Needed: the end piece that joins a robot's forearm tube to its first wrist housing, 3,000 a year. Heights run from the housing's port face toward the tube.
- Housing: 75 mm across, with a 54 mm bore 4.5 deep, ten M3 threads on a 62 mm circle at 30° steps, and a 3 mm dowel standing 2.3 out in one of the two places left free.
- Tube: 75 mm across, bored 69.6 for 21 mm, its end at +8.
- Both neighbours are closed when they meet. The seam must be made and undone from outside with a 5.5 mm spanner.
- Stock cover rings, 69.4 mm inside and 4 wide, then hide the spanner's gap.
- A wire bundle with a 6 mm plug passes through.
- Bending 32 N m. Splash-proof at the housing.

Nobody can reach a screw from inside, so the screws wait in the housing and this ring slips over them. Its 2.5 mm lip has ten keyholes: 7 mm openings for the heads, then 3.4 mm slots. A 10° twist brings the dowel to the end of its own slot. Behind the lip a 3 mm groove lets the spanner in, and a land 69.4 mm across carries the cover rings.

The groove leaves a neck 54 mm outside and 46 inside, which passes the plug. The lip is weaker: the worst screw pulls 2 × 32 / (10 × 0.031) = 206 N, 4 mm outside the neck, on about 14 × 2.5 mm: 56 MPa.

A 4 mm pilot with a 1 mm O-ring centres and seals the housing side. Toward the tube, a spigot 69.5 across and 20 long is bonded in, with six radial M3 screws and two 3 mm pins as backing. Nearly every surface is round, so I turn it from heavy 6061 tube, then mill the keyholes and drill in a jig.

The part in OpenSCAD (millimetres):

```openscad
// End ring.

$fn = 96;

r = 37.5;
rim = 6.5;
seam_r = 31;
lip = 2.5;
groove = 3;
hub_r = 27;
keyhole = 7;
twist = 10;
gear_r = 35;

FIT = 0.02;
PRESS = 0.01;
LEAD_IN = 0.5;
SPIGOT = 4;
// the pilot's groove squeezes a 1 mm O-ring by a fifth
SEAL_Z = -2;
SEAL_WIDTH = 1.3;
SEAL_DEPTH = 0.8;
SEAM_ANGLES = [for (a = [30 : 30 : 330]) if (a != 180) a];  // five screws each side of the dowel
DOWEL = 3;
FORE_R = 37.5;
TUBE_SPIGOT = 20;
SPIGOT_WALL = 5;
TUBE_SCREWS = 6;
// the tubes' ends are bored to this wall, and bonded on their spigots with epoxy
SOCKET_WALL = 2.7;
TUBE_BOND = 0.05;
TUBE_PINS = [8, 15];  // two pins clock a tube's end and back its bond
END_RING = 8;
CLEARANCE = 3.4;  // M3 screws and the dowel

FORE_SPIGOT_R = FORE_R - SOCKET_WALL - TUBE_BOND;
top = END_RING + TUBE_SPIGOT;
bore = FORE_SPIGOT_R - SPIGOT_WALL;
eps = 0.01;

function polar(radius, angle) = radius * [cos(angle), sin(angle)];

function evenly(count) = [for (k = [0 : count - 1]) (k + 0.5) * 360 / count];

// A radial hole, from a place on a cylinder inwards.
module inward(radius, angle, z, hole_r, depth)
    rotate([0, 0, angle])
        translate([radius, 0, z])
            rotate([0, -90, 0])
                cylinder(r = hole_r, h = depth);

// A round-ended slot along the seam's circle, from angle 0 to the twist.
module slot_arc(width) {
    steps = 8;
    cap = 24;
    polygon([
        for (k = [1 : steps - 1]) polar(seam_r + width / 2, twist * k / steps),
        for (k = [0 : cap]) polar(seam_r, twist) + polar(width / 2, twist + 180 * k / cap),
        for (k = [1 : steps - 1]) polar(seam_r - width / 2, twist * (1 - k / steps)),
        for (k = [0 : cap]) polar(seam_r, 0) + polar(width / 2, 180 + 180 * k / cap)
    ]);
}

// Ten keyholes and the dowel's slot, whose end stops the twist.
module keyholes()
    translate([0, 0, -eps])
        linear_extrude(lip + 2 * eps) {
            slot_arc(CLEARANCE);
            for (a = SEAM_ANGLES)
                rotate(a) {
                    slot_arc(CLEARANCE);
                    translate(polar(seam_r, twist)) circle(d = keyhole);
                }
        }

// Pilot, lip and spanner groove of a seam's keyhole side.
pilot = hub_r - FIT;
seam_profile = [
    [pilot - LEAD_IN, -SPIGOT],
    [pilot, LEAD_IN - SPIGOT],
    [pilot, 0],
    [r, 0],
    [r, lip],
    [hub_r, lip],
    [hub_r, lip + groove],
    [gear_r - 0.3, lip + groove]
];

module end_ring_profile()
    difference() {
        polygon(concat(seam_profile, [
            [gear_r - 0.3, rim],
            [r, rim],
            [r, END_RING],
            [FORE_SPIGOT_R, END_RING],
            [FORE_SPIGOT_R, top - 1],
            [FORE_SPIGOT_R - 1, top],
            [bore, top],
            [bore, END_RING + 4],
            [hub_r - 4, END_RING + 2],
            [hub_r - 4, -SPIGOT]
        ]));
        // The O-ring's groove in the pilot
        translate([hub_r - SEAL_DEPTH, SEAL_Z - SEAL_WIDTH / 2])
            square([SEAL_DEPTH, SEAL_WIDTH]);
    }

difference() {
    rotate_extrude($fn = 192) end_ring_profile();
    keyholes();
    for (back = TUBE_PINS)
        inward(FORE_R, 180, END_RING + back, DOWEL / 2 - PRESS, 10);
    for (a = evenly(TUBE_SCREWS))
        inward(FORE_R, a, END_RING + TUBE_SPIGOT / 2, 1.5, 10);
}
```
